At the front of a welding torch one small piece joins the neck to the contact tip and passes on everything: 350 A, the shielding gas and the wire in its liner. It gets hot and is renewed now and then with the torch's other wearing parts. First fitting needs 450 a year.

Datum: the front face of the copper neck, 16 mm across, with an M10 × 1 thread 12 mm deep. The current should pass through that face.

- The nozzle's insulator begins 3 mm in front of it and has an M12 × 1 thread, 15 mm long; after that its bore is 14 mm, for another 7 mm.
- The contact tip's shoulder sits 34 mm in front; its M6 stub is 7 mm long.
- A 3.2 mm liner runs through to the tip's back end.

Gas comes up round the liner and must leave inside the insulator's wide bore, on opposite sides.

Nearly all features are round and in line, so this is a turned part. Brass carries the current well enough, cuts clean fine threads, and doesn't seize in copper.

Behind the datum are 10 mm of M10 × 1, short enough not to bottom in the neck. A 16 mm collar, 3 mm thick, seats on the neck's face and takes the current there, so the thread's thin relief groove carries little of it. Then come 15 mm of M12 × 1 for the insulator, and a nose of 10.5 mm up to the tip.

The collar has two flats, 14 mm across, milled on the lathe. Were it plain round like the nose, no spanner could pull it tight on the neck or free a worn holder, and a loose seat overheats at 350 A. A spanner reaches the flats with the insulator off, since its jaws pass over the M12 thread with 1 mm to spare on each side. The flats take about 5 mm² off the seat and leave 98 mm² for the current.

A 5 mm bore runs right through: it leaves 0.9 mm round the liner for gas, and is the core size for the tip's M6, tapped 9 mm deep. One 2 mm drill straight across, 21 mm from the datum, opens two gas holes into the insulator's wide bore.

That is also the narrowest section for the current: about 56 mm², or 6.3 A/mm². How hot it runs at full duty has to be tested.

The model, in CadQuery:

```python
"""Tip holder. Its rear end is at z = 0, the neck's front face (the datum) at z = 10, and the contact tip toward +z."""

import cadquery as cq

FINE = 1  # pitch of the fine threads
NECK_D = 16
NECK_THREAD = (10, FINE)
BREAK = 0.4
RELIEF_W, RELIEF_DEPTH = 2, 0.8
COLLAR_FLATS = 14  # across the collar's two flats, for a spanner

neck_r = NECK_THREAD[0] / 2
collar_r = NECK_D / 2
body_r = 12 / 2
front_r = 10.5 / 2

# Turned outside, with broken edges and the threads' reliefs
profile = [
    (0, 0),
    (neck_r - BREAK, 0),
    (neck_r, BREAK),
    (neck_r, 10 - RELIEF_W),
    (neck_r - RELIEF_DEPTH, 10 - RELIEF_W),
    (neck_r - RELIEF_DEPTH, 10),
    (collar_r - BREAK, 10),
    (collar_r, 10 + BREAK),
    (collar_r, 13 - BREAK),
    (collar_r - BREAK, 13),
    (body_r - RELIEF_DEPTH, 13),
    (body_r - RELIEF_DEPTH, 13 + RELIEF_W),
    (body_r, 13 + RELIEF_W),
    (body_r, 28 - BREAK),
    (body_r - BREAK, 28),
    (front_r, 28),
    (front_r, 44 - BREAK),
    (front_r - BREAK, 44),
    (0, 44),
]
holder = cq.Workplane("XZ").polyline(profile).close().revolve(360, (0, 0), (0, 1))

# Spanner flats on the collar
holder = holder.intersect(
    cq.Workplane("XY").box(COLLAR_FLATS, 2 * NECK_D, 44, centered=(True, True, False))
)

# Bore, and the contact tip's thread in its front end
holder = holder.cut(cq.Workplane("XY").circle(5 / 2).extrude(44))
holder = holder.cut(cq.Workplane("XY", origin=(0, 0, 44)).circle(6 / 2).extrude(-9))

# Cross hole
holder = holder.cut(
    cq.Workplane("YZ", origin=(0, 0, 31)).circle(2 / 2).extrude(NECK_D, both=True)
)

result = holder
```
